A sliding gangway runs on rollers, and two rails, one each side, hold those rollers on a welded aluminium cradle. Lengths are from the gangway's hinge, heights from the tops of three cross tubes, each 300 mm wide, centred at 350, 835 and 1,340 mm. Four rollers hang on the rail's outer side; their 20 mm setting sleeves pass through at 267, 347, 1,332 and 1,412 mm, at heights of 51.5, 48.5, 51.5 and 51.5 mm. Each may carry 2.2 kN. Two more rollers, 89 mm across, lie flat in the rail's own plane on upright M12 screws at 452 and 1,227 mm, with their seats 28 mm up. A drive at 835 mm needs access for a key and cables. The gangway's joists pass at 90 mm. Twenty rails a year, at sea.

All four load rollers sit directly over a cross tube, so their 2.2 kN goes straight into it and the rail hardly bends. A plain plate on edge is enough: 20 mm 6061-T6, 1,240 mm long and 75 mm high, which stays 15 mm below the joists.

The thickness comes from the upright M12 screws, which are tapped into the plate's edge with 4 mm of metal on each side. The tapped holes run the full 28 mm below the notch floors, and the screws reach 23 mm into them. The notches are 110 mm wide, for an 89 mm roller that is shifted on an eccentric pin.

A third notch at the drive leaves only 10 mm of height. That is allowed because a cross tube lies under its whole length.

The outline is laser-cut. The sleeve holes are drilled and reamed in a jig, since the sleeves must turn in them without rattling. The rail is powder-coated after welding, with the sleeve holes and the tapped holes plugged: the coat would take up the sleeves' 0.1 mm of play and clog the threads.

The model, in OpenSCAD:

```openscad
// Roller beam, drawn lying flat: X runs along it and Y up, both from the gangway's hinge, so that the tops of the cross tubes lie at Y = -70. Z is its thickness.

$fn = 96;
eps = 0.01;

EDGE_BREAK = 0.3;  // chamfer on the open cut edges of pieces too large for the tumbler, made by hand before folding and welding

TRACK_W = 80;
JOIST_Z = 20;
TRACK_Z = JOIST_Z - TRACK_W / 2;
CRADLE_Z = -70;
CROSS_TUBE_X = [350, 835, 1340];
ROLLER_BEAM_X = [220, 1460];
ROLLER_BEAM_T = 20;
ROLLER_BEAM_TOP = 5;
ROLLER_NOTCH_W = 110;
ROLLER_NOTCH_R = 5;
ROLLER_NOTCH_Z = -42;
LOAD_ROLLER_PLAY = 3;
ECCENTRIC = 2;
LOAD_ROLLERS = [for (p = [[265, 1], [345, -1], [1330, 1], [1410, 1]]) [p[0], TRACK_Z + p[1] * LOAD_ROLLER_PLAY / 2]];
SIDE_ROLLERS = [450, 1225];
SIDE_ROLLER_THREAD_D = 12;
SLEEVE_D = 20;
DRIVE_X = CROSS_TUBE_X[1];


// A plate from the origin, its edges broken on both faces.
module dressed_plate(l, w, t) {
    hull() {
        translate([EDGE_BREAK, EDGE_BREAK, 0])
            cube([l - 2 * EDGE_BREAK, w - 2 * EDGE_BREAK, t]);
        translate([0, 0, EDGE_BREAK])
            cube([l, w, t - 2 * EDGE_BREAK]);
    }
}

// Spreads a corner tool over the notch, which is open at the top of the beam.
module notch_hull(x, floor_y) {
    hull()
        for (dx = [-1, 1], y = [floor_y, ROLLER_BEAM_TOP])
            translate([x + dx * (ROLLER_NOTCH_W / 2 - ROLLER_NOTCH_R), y + ROLLER_NOTCH_R, 0])
                children();
}

// Cutter for a notch with rounded corners and broken edges.
module notch(x, floor_y) {
    flare = EDGE_BREAK + eps;
    notch_hull(x, floor_y)
        translate([0, 0, -eps])
            cylinder(r = ROLLER_NOTCH_R, h = ROLLER_BEAM_T + 2 * eps);
    notch_hull(x, floor_y)
        translate([0, 0, -eps])
            cylinder(r1 = ROLLER_NOTCH_R + flare, r2 = ROLLER_NOTCH_R, h = flare);
    notch_hull(x, floor_y)
        translate([0, 0, ROLLER_BEAM_T - EDGE_BREAK])
            cylinder(r1 = ROLLER_NOTCH_R, r2 = ROLLER_NOTCH_R + flare, h = flare);
}

module load_roller_holes() {
    for (p = LOAD_ROLLERS)
        translate([p[0] + ECCENTRIC, p[1], -eps])
            cylinder(d = SLEEVE_D, h = ROLLER_BEAM_T + 2 * eps);
}

module side_roller_threads() {
    for (x = SIDE_ROLLERS)
        translate([x + ECCENTRIC, ROLLER_NOTCH_Z + eps, ROLLER_BEAM_T / 2])
            rotate([90, 0, 0])
                cylinder(d = SIDE_ROLLER_THREAD_D, h = ROLLER_NOTCH_Z - CRADLE_Z + 2 * eps);
}

module roller_beam() {
    difference() {
        translate([ROLLER_BEAM_X[0], CRADLE_Z, 0])
            dressed_plate(ROLLER_BEAM_X[1] - ROLLER_BEAM_X[0], ROLLER_BEAM_TOP - CRADLE_Z, ROLLER_BEAM_T);
        for (x = SIDE_ROLLERS)
            notch(x, ROLLER_NOTCH_Z);
        notch(DRIVE_X, CRADLE_Z + 10);  // lets a key and the cables reach the drive
        load_roller_holes();
        side_roller_threads();
    }
}

roller_beam();
```
